This is the short arm of an over-centre lid clamp on a juicer. It joins a fixed pivot to the knee pin of a hand lever, 20 mm away. Both pins are 3 mm. The pivot stands 8.3 mm out from the machine's flat side. Shut, the arm hangs down and leans 8 degrees in toward that side; open, it has swung 70 degrees outward. At the pivot it straddles a bracket 14.2 mm wide, whose edges run straight up from the pivot, 3.3 mm outside the pivot's line. A wave washer of 0.5 mm sheet goes in on each side and must stay sprung, to hold the clamp open. The lever's bearing pads are 18 mm apart, and with the clamp shut its shell leaves 13.7 mm from the machine's side. The arm is pushed endways with about 45 N. Splashes of juice are normal. Make 200,000 a year, two for each machine.

Two separate straps could twist against each other, so I join them with a web and fold the link as one U from 1 mm stainless, in a progressive die.

It is 17.5 mm wide outside, which leaves 0.25 mm to each pad of the lever. Inside, 15.5 mm leaves 0.65 mm a side for the wave washers.

The web lies on the outer side, 5.5 mm from the line of the pins. Shut and leaning in, it stands 13.3 mm from the machine and clears the lever's shell. It starts 3 mm below the pivot. When the link swings open, that end passes the bracket's edges by 1.5 mm; a web carried up to the pivot would strike them.

The eyes reach 3.3 mm from the centre of each 3.2 mm hole, which leaves 1.7 mm of metal round it. Each strap takes about 22 N. On the pin that is 7 MPa, so the thickness is set by stiffness and handling, not strength.

CAD program (CadQuery, mm):

```python
"""Link, drawn hanging straight down, without its lean: y is up from the pivot, z stands out from the machine's side."""

import cadquery as cq

STRAP_T = 1
EYE_R = 3.3
PIN_HOLE = 3.2
PIVOT_OUT = 8.3
LINK_L = 20
LINK_W = 17.5
LINK_OUT = 13.8
LINK_WEB = (-17.5, -3)


def channel(w, z0, t=STRAP_T):
    """A bent U with its web's outside at z0 and its legs reaching 0."""
    def u(width, z, r):
        return (
            cq.Workplane("XZ", origin=(0, EYE_R, 0))
            .center(0, z / 2)
            .rect(width, z)
            .extrude(LINK_L + 2 * EYE_R)
            .edges("|Y and >Z")
            .fillet(r)
        )
    return u(w, z0, 2 * t).cut(u(w - 2 * t, z0 - t, t))


LINK_CHEEK = ((LINK_WEB[0], LINK_OUT), (LINK_WEB[0], PIVOT_OUT + EYE_R), (-LINK_L - EYE_R, PIVOT_OUT + EYE_R), (-LINK_L - EYE_R, PIVOT_OUT - EYE_R),
              (EYE_R, PIVOT_OUT - EYE_R), (EYE_R, PIVOT_OUT + EYE_R), (LINK_WEB[1], PIVOT_OUT + EYE_R), (LINK_WEB[1], LINK_OUT))

cheek = (
    cq.Workplane("YZ")
    .polyline(LINK_CHEEK)
    .close()
    .extrude(LINK_W, both=True)
    .edges("|X and (<Y or >Y)")
    .fillet(3)
)

pins = (
    cq.Workplane("YZ")
    .pushPoints([(0, PIVOT_OUT), (-LINK_L, PIVOT_OUT)])
    .circle(PIN_HOLE / 2)
    .extrude(LINK_W, both=True)
)

result = channel(LINK_W, LINK_OUT).intersect(cheek).cut(pins)
```
